- Top cover of an underwater cleaning robot. It closes the suction chamber and carries the outlet cap and the handle's turning ring.
- Datum: robot's centre on the pool floor, Z up, mm.
- Screw seats: X ±151, Y ±141, Z 129.
- Chassis side walls to close against: inner faces at X ±154.7 at Z 165, leaning out 0.6° upward.
- End skirts meet it at Z 123 where Y is ±179, rising 0.27 per mm inward to the edge of their shelves at Y ±105. Side covers meet it at X ±194 at Z 99, leaning in 0.17 per mm.
- Ring: rests at Z 211, radii 121 to 124. Two opposite bolts, 4 wide, lock it every 18° at radii 91 to 96, Z 212.5 to 220.8; they withdraw inward.
- Cap: seat at Z 247.5, screws at radius 68: four at 45° to the axes, two on Y.
- An 81.5 mm duct passes the centre.
- Cable plug: goes down through the deck to the motor box at X -63.3, Y -14.6. It is 27 across, with a screw 18 to each side along Y in ears 11 wide, driven from above.
- Lifting: 200 N through the four cap screws.
- Sun, chlorine, salt. 20,000 a year.

Sun and pool water call for ASA. At this volume the shell is injection moulded in one piece, with the parting along the seams to its neighbours, so no parting line crosses the visible skin.

The wall is about 3 mm and the deck 2.7 mm. The deck is flat and round, 248 mm across, to carry the ring. A rim from radius 92 to 95, 9 mm high, has 20 notches. Each is about 5 mm wide for the 4 mm bolts, which gives the 18° steps.

Six posts rise to Z 247.5 for the cap's screws. Shared evenly, lifting puts 200 / 4 = 50 N on each of the four that hold the cap. A round wall at radius 80 rises with them and shuts the chamber against the cap.

Inside, thin skirts hang 0.15 mm from the chassis walls. They close the chamber without a gasket. The sprue feeds a stub on the deck, whose mark the impeller cover hides.

CAD program (CadQuery, mm):

```python
"""Upper shell."""

from math import cos, degrees, radians, sin, tan
import cadquery as cq

DRAFT = 0.6
SLOPE = tan(radians(DRAFT))
PILOT, CLEAR, BOSS_D = 3.3, 4.8, 9  # for 4.2 thread-forming screws
CORNER_R, ROOT_R = 1.2, 0.7  # inside corners between walls, and at the roots of ribs
SKIN = [(58, 640, 207), (78, 550, 200), (97, 470, 192), (122, 378, 179), (149, 299, 164), (170, 249, 151), (186, 212, 141), (200, 172, 131), (211, 124, 124)]
SKIN_WALL, DECK_Z, DECK_WALL = 3, 211, 2.7
LIP_Z, SEAM_X, SEAM_LEAN, SEAM_GAP = 99, 194, 0.17, 0.5
CREASE_Y, CREASE_Z, CREASE_RISE = 179, 123, 0.27
SHELL_SCREWS = [(sx * 151, sy * 141) for sx in (1, -1) for sy in (1, -1)]
SHELL_SEAT_Z, WELL_D, WELL_FLOOR = 129, 12, 2.7
PANEL_Y = 105
SKIRT_GAP = 0.15
SKIRT_LAP = 6
WALL_IN = 154
WAIST_Z = 98
CABLE_ANGLE = 193
RING_ANGLE = 9
INDEX_R, INDEX_Z, NOTCHES = (92, 95), 220, 20
CAP_SEAT_Z = 247.5
CAP_SCREW_R = 68
CAP_SCREW_ANGLES, OUTLET_SCREW_ANGLES = (45, 135, 225, 315), (90, 270)
SHELL_SPRUE, SHELL_SPRUE_D = (0, 50), 6.5
OUTLET_R = 80
DUCT_R = 38
BOLT_HEAD_T = 4


def polar(r, angle):
    return r * cos(radians(angle)), r * sin(radians(angle))


def boss(d, start, end, points=((0, 0),), draft=DRAFT, bore=0):
    """Round bosses, d across at start. With a bore they are tubes, drafted inside too."""
    lean = abs(end - start) * tan(radians(draft))
    profile = [(bore / 2, start), (d / 2, start), (d / 2 - lean, end), (bore and bore / 2 + lean, end)]
    body = cq.Workplane("XZ").polyline(profile).close().revolve(360, (0, 0, 0), (0, 1, 0)).val()
    return cq.Workplane("XY").pushPoints(list(points)).eachpoint(lambda loc: body.moved(loc))


def blend(body, radius, **where):
    """Rounds the inside corners of body whose middles lie at x or z, each a size or (from, to), to either side of the origin."""
    shape = body.val()

    def picked(middle):
        place = {"x": abs(middle.x), "z": abs(middle.z)}
        return all(span[0] < place[key] < span[1] if isinstance(span, tuple) else abs(place[key] - span) < 0.05 for key, span in where.items())

    def inside_corner(edge):
        middle = edge.positionAt(0.5)
        if not picked(middle):
            return False
        n = [face.normalAt(middle).normalized() for face in edge.ancestors(shape, "Face").Faces()]
        return degrees(n[0].getAngle(n[-1])) > 30 and shape.isInside(middle + (n[0] - n[-1]) * 0.02)

    return body.newObject([edge for edge in body.edges().vals() if inside_corner(edge)]).fillet(radius)


def skin(inset=0):
    """The body's outer form, or what lies inset inside it."""
    sections = [
        cq.Wire.makeEllipse(a - 0.65 * inset, b - 0.65 * inset, cq.Vector(0, 0, z - 0.9 * inset), cq.Vector(0, 0, 1), cq.Vector(1, 0, 0))
        for z, a, b in SKIN
    ]
    return cq.Workplane(obj=cq.Solid.makeLoft(sections))


def seam_x(z):
    return SEAM_X - SEAM_LEAN * max(z - LIP_Z, 0)


def crease_z(y):
    return CREASE_Z + CREASE_RISE * (CREASE_Y - abs(y))


def skirt(top, bottom, thick, span):
    """A pair of skirts, one at each side wall, drafted downward."""
    x = WALL_IN + SLOPE * abs(top - WAIST_Z) - SKIRT_GAP - thick / 2
    y = (span[0] + span[1]) / 2
    return (
        cq.Workplane(cq.Plane((0, 0, top), (1, 0, 0), (0, 0, -1)))
        .pushPoints([(x, y), (-x, -y)])
        .rect(thick, abs(span[1] - span[0]))
        .extrude(top - bottom, taper=DRAFT)
    )


# close the suction chamber: they lap the side walls, and stand on the end skirts' shelves
skirts = skirt(DECK_Z - 6, DECK_Z - 46, 2, (4 - PANEL_Y, PANEL_Y - 4)).cut(skin(SKIN_WALL + SKIRT_LAP))
for side in (1, -1):
    skirts = skirts.union(skirt(DECK_Z - 27, CREASE_Z, 2.4, (side * (PANEL_Y - SKIRT_LAP), side * CREASE_Y)))

seam = [(seam_x(z) - SEAM_GAP, z) for z in (0, LIP_Z, 300)]
under_crease = (
    cq.Workplane("YZ")
    .workplane(offset=-250)
    .polyline([(-260, 0), (260, 0)] + [(y, crease_z(y)) for y in (260, 0, -260)])
    .close()
    .extrude(500)
)
keep = (
    cq.Workplane("XZ")
    .workplane(offset=-250)
    .polyline(seam + [(-x, z) for x, z in seam[::-1]])
    .close()
    .extrude(500)
    .cut(under_crease)
)

room = skin(SKIN_WALL).edges(">Z").fillet(SKIN_WALL).cut(skirts)

# the screw wells' bosses end within the thickness of the skin
wells = skin(SKIN_WALL / 2).intersect(boss(WELL_D + 5, SHELL_SEAT_Z, 180, SHELL_SCREWS, draft=-DRAFT))

# index rim, the wall that shuts on the cap, screw posts and the sprue's stub under the cap
cap_screws = [polar(CAP_SCREW_R, a) for a in CAP_SCREW_ANGLES + OUTLET_SCREW_ANGLES]
neck = (
    boss(2 * INDEX_R[1], DECK_Z, INDEX_Z, bore=2 * INDEX_R[0])
    .union(boss(2 * OUTLET_R + 5, DECK_Z, CAP_SEAT_Z, bore=2 * OUTLET_R))
    .union(boss(SHELL_SPRUE_D, DECK_Z, CAP_SEAT_Z, [SHELL_SPRUE]))
    .union(boss(BOSS_D + 1, DECK_Z, CAP_SEAT_Z, cap_screws))
)

shell = skin().intersect(keep).cut(room).union(wells)
shell = blend(shell, ROOT_R, x=(WALL_IN - 3, WALL_IN - 0.3), z=(150, DECK_Z))
shell = blend(shell, ROOT_R, x=(WALL_IN, WALL_IN + 2), z=(150, DECK_Z))
shell = shell.union(neck)
shell = shell.cut(boss(WELL_D, SHELL_SEAT_Z + WELL_FLOOR, 180, SHELL_SCREWS, draft=-DRAFT))
shell = blend(shell, CORNER_R, z=DECK_Z)
shell = blend(shell, CORNER_R, z=SHELL_SEAT_Z + WELL_FLOOR)

half = [(BOLT_HEAD_T / 2 + 0.5, DECK_Z + CORNER_R + 0.1), (BOLT_HEAD_T / 2 + 0.6, INDEX_Z + 1)]
notch = (
    cq.Workplane("YZ")
    .workplane(offset=INDEX_R[0] - 1)
    .polyline(half + [(-u, v) for u, v in half[::-1]])
    .close()
    .extrude(INDEX_R[1] - INDEX_R[0] + 2)
    .edges("|X")
    .fillet(ROOT_R)
    .val()
)
notches = cq.Workplane("XY").newObject(
    [notch.rotate(cq.Vector(0, 0, 0), cq.Vector(0, 0, 1), RING_ANGLE + k * 360 / NOTCHES) for k in range(NOTCHES)]
)
shell = shell.cut(notches)

shell = shell.cut(boss(CLEAR, SHELL_SEAT_Z - 1, SHELL_SEAT_Z + WELL_FLOOR + 1, SHELL_SCREWS, draft=0))
shell = shell.cut(boss(PILOT, CAP_SEAT_Z - 17, CAP_SEAT_Z, cap_screws, draft=0))
shell = shell.cut(boss(5, DECK_Z - DECK_WALL, CAP_SEAT_Z - 19, cap_screws))
shell = blend(shell, ROOT_R, z=(CAP_SEAT_Z - 20, CAP_SEAT_Z - 16))
shell = shell.cut(boss(2 * DUCT_R + 8, DECK_Z - 5, DECK_Z + 1, draft=0))

# lets the cable's plug, and a driver for its screws, down to the motor box
r0, r1 = DUCT_R - 8, OUTLET_R - 1
plug_way = (
    cq.Workplane("XY", origin=(0, 0, DECK_Z - 5))
    .moveTo(*polar(r0, CABLE_ANGLE - 22))
    .lineTo(*polar(r1, CABLE_ANGLE - 22))
    .threePointArc(polar(r1, CABLE_ANGLE), polar(r1, CABLE_ANGLE + 22))
    .lineTo(*polar(r0, CABLE_ANGLE + 22))
    .threePointArc(polar(r0, CABLE_ANGLE), polar(r0, CABLE_ANGLE - 22))
    .close()
    .extrude(6)
)
shell = shell.cut(plug_way)

result = shell
```
